House the rotary joint of a crawler's camera. Zero is the rear face of the turning head, 60 across; all distances run back from it along the axis.

From front to rear it holds: a plastic slide ring, 56 outside, to 3; a shaft seal, 23 outside, 3.1 to 6.1; a ball bearing, 28 outside, 6.5 to 13.5; a carrier, 39 outside, 13.5 to 27, which clamps the bearing with four M2.5 screws on a 16.7 radius at 20, 160, 235 and 305°. A mounting spigot enters from behind: 40 diameter from 49, 40.5 from 52.2, shoulder at 59, O-ring at 50.6. It has four radial M2.5 threads at 55, at 45° and every 90° on, and a 2.5 dowel at 57, at 270°.

A 4 mm magnetic sensor, 17.1 from the axis at 270°, must read the head through a closed wall from 5.5. From 46 back the outside enters a 44.1 bore.

Load: 397 N across the axis, 76 ahead of zero. Air at 1 bar inside, sewage outside. 200 a year.

Seal, bearing, carrier and spigot must share one axis. Their bores widen toward the rear, 23, 28, 39, 40 and 40.5 mm, so all are cut from behind in one chucking. Only the slide ring's recess is turned from the front. I use 6061 aluminium: it keeps the camera light, and the sensor can read a magnet through it.

Outside it is 60 mm, like the head, then a cone leads down to a 44 mm neck, 0.1 mm under its bore. At the bore's mouth the load bends the neck with 397 × 0.122 = 48 N·m; a 44/40 mm tube then sees 18 MPa.

The sensor has a blind hole that leaves 2.5 mm of wall toward the head, so no leak path opens there. The carrier's threads are blind too. The spigot's screws lie behind its O-ring, with their heads sunk below the neck's surface to pass the bore. A notch in the rear edge takes the dowel.

The part in CadQuery (millimetres):

```python
"""Camera barrel. z runs back from the head's pan axis; the head's rear face, the brief's zero, lies at z = 48 (FORK_END)."""

from math import atan2, cos, degrees, radians, sin, tan
import cadquery as cq

PAN_X = -228
SIDES = (-1, 1)
SLIP = 0.1
SEAM = 0.2
LEAD = 0.5
RING_FIT = 0.012
RAMP = tan(radians(20))  # the lead-in for an O-ring or a seal lip
PITCH = {2: 0.4, 2.5: 0.45, 3: 0.5, 4: 0.7, 5: 0.8, 8: 1, 12: 0.5, 16: 1.5}  # ISO 261; M12 x 0.5 is the S-mount of board lenses, M16 x 1.5 a cable gland's
CLEAR = {2: 2.2, 2.5: 2.7, 3: 3.4, 4: 4.5, 5: 5.5}  # ISO 273
SINK = 2.24  # ISO 10642 head, in diameters


def polar(r, angle):
    return r * cos(radians(angle)), r * sin(radians(angle))


BODY_END = 113
NECK_D = 44
SMALL_RAMP = 0.7
CAMERA_R = 30
FORK_END = 48
BARREL_START, CONE_START, CONE_END, CONE_RING, SPANNER_Z = FORK_END + 0.4, 64, 76, (68.3, 69.2), 73
SPIGOT_SHOULDER = -BODY_END - PAN_X
NECK_END = SPIGOT_SHOULDER - 8
INDEX_R = 17.1
INDEX_SENSOR = (4, 18)
INDEX_Z = 53.5
ROTATE_BEARING = (15, 28, 7)
ROTATE_SEAL = (17, 23, 3)
ROTATE_BEARING_Z = 54.5
BARREL_FLOOR = ROTATE_BEARING_Z + ROTATE_BEARING[2]
SPINDLE_FLANGE = 50.5
SLIDE_RING_D = 56
CARRIER_D = 39
CARRIER_TOP = 75
CARRIER_SCREWS = [polar(16.7, 90 + s * angle) for angle in (70, 145) for s in SIDES]
NECK_BORE = 40
NECK_PILOT = 40.5
NECK_STEP = 100.2
NECK_SCREW_Z = 103
NECK_DOWEL, NECK_DOWEL_R, NECK_DOWEL_Z = (2.5, 4), 17.9, 105
NECK_WAYS = [45 + 90 * k for k in range(4)]
NECK_SINK = SINK * 2.5 + 2 * SEAM  # the heads lie under the neck's face, to pass the 44.1 mm bore that the neck enters


def cone_r(z):
    return CAMERA_R + (NECK_D / 2 - CAMERA_R) * (z - CONE_START) / (CONE_END - CONE_START)


CONE_ANGLE = degrees(atan2(CAMERA_R - NECK_D / 2, CONE_END - CONE_START))
SEAL_R = ROTATE_SEAL[1] / 2
BEARING_R = (ROTATE_BEARING[1] - RING_FIT) / 2

# (radius, z) along the outside and along the bore, z rising
OUTSIDE = [
    (CAMERA_R - LEAD, BARREL_START),
    (CAMERA_R, BARREL_START + LEAD),
    (CAMERA_R, CONE_START),
    (cone_r(CONE_RING[0]), CONE_RING[0]),
    (cone_r(CONE_RING[1]), CONE_RING[0]),
    (cone_r(CONE_RING[1]), CONE_RING[1]),
    (NECK_D / 2, CONE_END),
    (NECK_D / 2, NECK_END),
]
INSIDE = [
    (SLIDE_RING_D / 2, BARREL_START),
    (SLIDE_RING_D / 2, SPINDLE_FLANGE + LEAD),
    (SEAL_R + 0.3, SPINDLE_FLANGE + LEAD),
    (SEAL_R, SPINDLE_FLANGE + LEAD + 0.3),
    (SEAL_R, ROTATE_BEARING_Z),
    (BEARING_R, ROTATE_BEARING_Z),
    (BEARING_R, BARREL_FLOOR - 0.3),
    (BEARING_R + 0.3, BARREL_FLOOR),
    (CARRIER_D / 2, BARREL_FLOOR),
    (CARRIER_D / 2, CARRIER_TOP),
    (NECK_BORE / 2, CONE_END),
    (NECK_BORE / 2, NECK_STEP - SMALL_RAMP),
    (NECK_PILOT / 2, NECK_STEP),
    (NECK_PILOT / 2, NECK_END - SMALL_RAMP),
    (NECK_PILOT / 2 + RAMP * SMALL_RAMP, NECK_END),
]

piece = cq.Workplane("XZ").polyline(OUTSIDE + INSIDE[::-1]).close().revolve(360, (0, 0, 0), (0, 1, 0))

# notch for the spigot's dowel
notch_width = NECK_DOWEL[0] + SLIP
notch = (
    cq.Workplane("ZX", origin=(0, -NECK_DOWEL_R, 0))
    .center(NECK_END, 0)
    .slot2D(2 * (NECK_END - NECK_DOWEL_Z + SEAM) + notch_width, notch_width)
    .extrude(-NECK_D / 2)
)
piece = piece.cut(notch)

# carrier screws and index sensor
piece = (
    piece.copyWorkplane(cq.Workplane("XY", origin=(0, 0, BARREL_FLOOR)))
    .pushPoints(CARRIER_SCREWS)
    .cboreHole(2.5 - PITCH[2.5], 2.5, 7.3, 7.3 + 2 * PITCH[2.5])
    .pushPoints([(0, -INDEX_R)])
    .hole(INDEX_SENSOR[0] + SLIP, BARREL_FLOOR - INDEX_Z)
)

# neck screws
for way in NECK_WAYS:
    face = cq.Plane(origin=(*polar(NECK_D / 2, way), NECK_SCREW_Z), xDir=(0, 0, 1), normal=(*polar(1, way), 0))
    piece = piece.copyWorkplane(cq.Workplane(face)).cskHole(CLEAR[2.5], NECK_SINK, 90, depth=(NECK_D - NECK_BORE) / 2)

# spanner hole, square to the cone
spanner_plane = cq.Plane(
    origin=(*polar(cone_r(SPANNER_Z), 125), SPANNER_Z),
    xDir=(*polar(1, 35), 0),
    normal=(*polar(cos(radians(CONE_ANGLE)), 125), sin(radians(CONE_ANGLE))),
)
piece = piece.copyWorkplane(cq.Workplane(spanner_plane)).hole(3.5, 2)

result = piece
```
